Two of these hold each fixed side arm of a survey drone between its centre plates. Take the arm tube's axis as datum. The tube is carbon, 16 mm outside with a 1 mm wall, and has a 3 mm hole facing down at this place. The plates are 2 mm thick, and their inner faces lie 10 mm above and below the axis. Each plate has two 3.4 mm screw holes, 11 mm to either side of the axis. The lower plate has one more 3.4 mm hole straight under the axis.

The two supports on a tube are 48 mm apart, and the rotor's 23 N acts 378 mm beyond the outer one. That makes 204 N on the outer support and 181 N on the inner. The tube must never turn or slide. You have 12 mm along the tube and 32 mm across it. It works outdoors, -10 to +45 °C. We need 240 a year.

The part has to fill the gap between the plates, grip a thin tube without crushing it and keep the rotor upright. A split clamp would squeeze a 1 mm carbon wall, so I make a closed collar and bond the tube into it. The bore is 16.1 mm, which leaves 0.05 mm all round for adhesive, with a small lead-in on one side.

The block is 20 mm high, so both plates seat on it, 30 mm wide and 8 mm along the tube. Tapped M3 holes 8 mm deep enter from both faces at ±11 mm, with 2.5 mm of metal outside them. Above and below the bore 1.95 mm remains.

A 3 mm hole runs down from the bore for a spring pin. The pin locks the tube against turning, and its end stands out below and finds the hole in the lower plate, which places the arm while it is screwed down.

I mill it from 6061: profile and bore in one set-up, so that they stay square.

The model, in CadQuery:

```python
"""Root clamp. A collar for a side tube along x, pinned and bonded to it. The pin's end stands out below and finds its hole in the lower plate."""

import cadquery as cq

M3 = 3
LEAD_IN = 0.3
TUBE_D = 16
TUBE_SEAT = TUBE_D + 0.1  # the bore, with room for adhesive round the tube
PIN_D = 3
PLATE_GAP = 20
POST_THREAD = 8
ROOT_CLAMP_W, ROOT_CLAMP_T, ROOT_BOLT = 30, 8, 11


def both(x, y):
    """A point on both sides of the centre line."""
    return [(x, y), (x, -y)]


clamp = (
    cq.Workplane("XY")
    .box(ROOT_CLAMP_T, ROOT_CLAMP_W, PLATE_GAP)
    .faces(">X")
    .workplane(origin=(0, 0, 0))
    .cskHole(TUBE_SEAT, TUBE_SEAT + 2 * LEAD_IN, 90)
)
for side in (">Z", "<Z"):
    clamp = (
        clamp.faces(side)
        .workplane(origin=(0, 0, 0))
        .pushPoints(both(0, ROOT_BOLT))
        .hole(M3, POST_THREAD)
    )
clamp = clamp.faces("<Z").workplane(origin=(0, 0, 0)).hole(PIN_D, PLATE_GAP / 2)

result = clamp
```
